- Base of the white camera head on top of a rover's mast; it should look like a real rover's head, with a tapered chin below.
- Datum: the top of the mast, a 28 mm tube, with x rearward. Cables come up inside it.
- Cover: an open-bottomed box, 120 by 180 mm outside, wall 2.5 mm, centred at x = −29 mm. It has four M4 threads at x = −20 and 10, y = ±81 mm, and sits 4 mm above the datum.
- Camera: 40 mm square, looking forward, its back at x = −36, lens axis at y = −42, 59 mm up. Two M3 threads, 14 mm off the axis both ways, on one diagonal.
- Radio: two screw ears, 54 mm apart; it gives off 2 W.
- Two dark panes, 28 by 14 by 2 mm, go in the chin, and four black 2.2 mm tapping screws in each of its sides, for looks.
- Load: 80 N sideways, 44 mm up.
- Two a year, indoors.

Rim, neck, chin and brackets point every way, and only two are wanted a year. Sintered PA12 makes them as one piece, then it is painted.

A 4 mm plate, 134 by 194 mm, leaves a 7 mm rim round the cover. A 3 mm lip inside the cover's walls locates it.

The neck is 44 mm square and 20 mm deep, bored 28.4 mm. The mast's end meets a ledge round a 22 mm cable opening. Three M5 inserts hold set screws against the tube, from both sides and from behind. The side screws sit 10 mm below the mast's top, so the side load brings 80 N × 54 mm = 4.3 N m here. At the cover's middle, 29 mm ahead of the mast, it also twists the head with 80 N × 29 mm = 2.3 N m, which only friction holds. So this joint should be tested both ways.

The chin slopes at 16 degrees and is hollow, with 5 mm front and side walls. Its two pockets are 0.4 mm wider than the panes.

The camera's bracket is 4 mm thick and thickens to 10 mm at its foot. Two posts lift the radio 8 mm off the plate, and six slots in the plate let air in.

The model, in build123d:

```python
"""Head tray. The rim that carries the cover, with the neck for the mast and the chin with its two mock windows."""

import math
from build123d import *

SIDES = (1, -1)  # right, left
UP = (0, 0, 1)
AFT = (1, 0, 0)
FORE = (-1, 0, 0)
ON_FLOOR = (Align.CENTER, Align.CENTER, Align.MIN)
HANGING = (Align.CENTER, Align.CENTER, Align.MAX)
CLEAR = {2.5: 2.9, 3: 3.4, 4: 4.5, 5: 5.5, 6: 6.6}
TAPPING_PILOT = 2.3
SMALL_PILOT = 1.7
TUB_FRONT = -293
TUB_HALF = 182
MAST_D = 28
HEAD_X = -29
HEAD_L = 120
HEAD_W = 180
HEAD_RIM = 7
HEAD_TRAY_T = 4
HEAD_WALL = 2.5
HEAD_FRONT = HEAD_X - HEAD_L / 2
NECK_W, NECK_H, NECK_LUG = 44, 20, 6
CHIN_BACK, CHIN_DROP, CHIN_ANGLE, CHIN_WINDOW, CHIN_WINDOW_YS, CHIN_WINDOW_Z = -30, 27, 16, (28, 14), (-32, 58), -12
LENS_Y = -42
LENS_Z = 59
PANE_T = 2
CHIN_TRIM = [(HEAD_FRONT + 14, z) for z in (-6, -12, -18)] + [(CHIN_BACK - 5, -6)]
HEAD_VENT_X, HEAD_VENT_Y, HEAD_VENT = -2, -52, (22, 3)  # slots under the head
HEAD_SCREWS = [(x, s * 81) for x in (-20, 10) for s in SIDES]
HEAD_CAMERA_WALL = -36
HEAD_CAMERA_SCREW = 14
RADIO_AT, RADIO_EARS = (-4, 50), 27


def at(point, way=UP, x=None):
    """A place whose z axis points along way."""
    return Location(Plane(point, x_dir=x, z_dir=way))


def outline(corners):
    """A face from (x, y) corners; a third number rounds that corner."""
    face = Face(Wire.make_polygon([c[:2] for c in corners]))
    for x, y, r in (c for c in corners if len(c) > 2):
        face = face.fillet_2d(r, [face.vertices().sort_by_distance((x, y, 0))[0]])
    return face if face.normal_at().Z > 0 else -face


def half_section(*corners):
    """The half section of a round piece from (diameter, z) corners; a third number chamfers that corner."""
    points, spots = [], [Vector(c[0] / 2, 0, c[1]) for c in corners]
    for k, (corner, spot) in enumerate(zip(corners, spots)):
        beside = (spots[k - 1], spots[(k + 1) % len(spots)])
        points += [spot + (other - spot).normalized() * corner[2] for other in beside] if len(corner) > 2 else [spot]
    return Face(Wire.make_polygon(points))


def holes(places, d, depth=8):
    with Locations(*places):
        Hole(d / 2, depth)


def on_side(points, side=1, y=TUB_HALF):
    """Places on a side wall, from (x, z), facing out."""
    return [at((x, side * y, z), (0, side, 0), (-side, 0, 0)) for x, z in points]


def level(points, z, way=UP):
    return [at((x, y, z), way) for x, y in points]


def on_front(points, x=TUB_FRONT, way=FORE):
    """Places on a cross wall, from (y, z)."""
    return [at((x, y, z), way) for y, z in points]


NECK_SCREWS = [at((0, s * NECK_W / 2, -NECK_H / 2), (0, s, 0)) for s in SIDES]
LUG_SCREW = at((NECK_W / 2 + NECK_LUG, 0, -NECK_H / 2 - 2), AFT)
CHIN_HALF = HEAD_W / 2 - 2
CHIN_SCREWS = [place for s in SIDES for place in on_side(CHIN_TRIM, s, CHIN_HALF)]
HEAD_CAMERA_SCREWS = [(LENS_Y + s * HEAD_CAMERA_SCREW, LENS_Z + s * HEAD_CAMERA_SCREW) for s in SIDES]
RADIO_SCREWS = [(RADIO_AT[0] + s * RADIO_EARS, RADIO_AT[1]) for s in SIDES]
RADIO_Z = HEAD_TRAY_T + 8

front, slope = HEAD_FRONT + 2, math.tan(math.radians(CHIN_ANGLE))
rise = lambda x: -CHIN_DROP + (x - front) * slope
with BuildPart() as tray:
    with BuildSketch():
        with Locations((HEAD_X, 0)):
            RectangleRounded(HEAD_L + 2 * HEAD_RIM, HEAD_W + 2 * HEAD_RIM, 3)
    extrude(amount=HEAD_TRAY_T)
    with BuildSketch(Plane.XY.offset(HEAD_TRAY_T)):  # a lip that locates the cover
        with Locations((HEAD_X, 0)):
            RectangleRounded(HEAD_L - 2 * HEAD_WALL - 1, HEAD_W - 2 * HEAD_WALL - 1, 2)
            Rectangle(HEAD_L - 2 * HEAD_WALL - 5, HEAD_W - 2 * HEAD_WALL - 5, mode=Mode.SUBTRACT)
        with Locations(*HEAD_SCREWS):
            Rectangle(14, 16, mode=Mode.SUBTRACT)
    extrude(amount=3)
    with BuildSketch():
        RectangleRounded(NECK_W, NECK_W, 6)
    extrude(amount=-NECK_H)
    with Locations(LUG_SCREW):
        Cylinder(6, NECK_LUG + 1, align=HANGING)
    extrude(Plane.XZ * outline([(front, 0), (front, rise(front)), (CHIN_BACK, rise(CHIN_BACK)), (CHIN_BACK, 0)]), CHIN_HALF, both=True)
    ends = (HEAD_FRONT - HEAD_RIM, CHIN_BACK + 3)
    extrude(Plane.XZ * outline([(x, rise(x)) for x in ends] + [(x, rise(x) - 3) for x in reversed(ends)]), HEAD_W / 2 + HEAD_RIM, both=True)
    room = (front + 5, HEAD_CAMERA_WALL - 4)
    extrude(Plane.XZ * outline([(x, rise(x)) for x in room] + [(x, HEAD_TRAY_T) for x in reversed(room)]), CHIN_HALF - 5, both=True, mode=Mode.SUBTRACT)
    with BuildSketch(Plane.YZ.offset(front)):
        with Locations(*[(y, CHIN_WINDOW_Z) for y in CHIN_WINDOW_YS]):
            Rectangle(CHIN_WINDOW[0] + 0.4, CHIN_WINDOW[1] + 0.4)
    extrude(amount=PANE_T + 0.5, mode=Mode.SUBTRACT)
    holes(CHIN_SCREWS, SMALL_PILOT)
    with BuildSketch():
        with Locations((HEAD_VENT_X, HEAD_VENT_Y)), GridLocations(0, 2 * HEAD_VENT[1] + 1, 1, 6):
            SlotOverall(*HEAD_VENT)
    extrude(amount=HEAD_TRAY_T, mode=Mode.SUBTRACT)
    extrude(Plane.XZ.offset(-LENS_Y) * outline([(HEAD_CAMERA_WALL + x, z)
        for x, z in ((0, 1), (10, 1), (4, 30), (4, LENS_Z + 20), (0, LENS_Z + 20))]), 20, both=True)
    holes(on_front(HEAD_CAMERA_SCREWS, HEAD_CAMERA_WALL), CLEAR[3])
    holes(on_front([(LENS_Y, LENS_Z)], HEAD_CAMERA_WALL), 14)
    with Locations(*level(RADIO_SCREWS, 1)):
        Cylinder(4, RADIO_Z - 1, align=ON_FLOOR)
    holes(level(RADIO_SCREWS, RADIO_Z), TAPPING_PILOT, 9)
    revolve(half_section((0, -NECK_H), (MAST_D + 2, -NECK_H), (MAST_D + 0.4, 1 - NECK_H), (MAST_D + 0.4, 0), (22, 0), (22, HEAD_TRAY_T),
        (0, HEAD_TRAY_T)), Axis.Z, mode=Mode.SUBTRACT)
    holes(NECK_SCREWS, 6, 9)  # M5 inserts
    holes([LUG_SCREW], 6, 9 + NECK_LUG)
    holes(HEAD_SCREWS, CLEAR[4], HEAD_TRAY_T)

result = tray.part
```
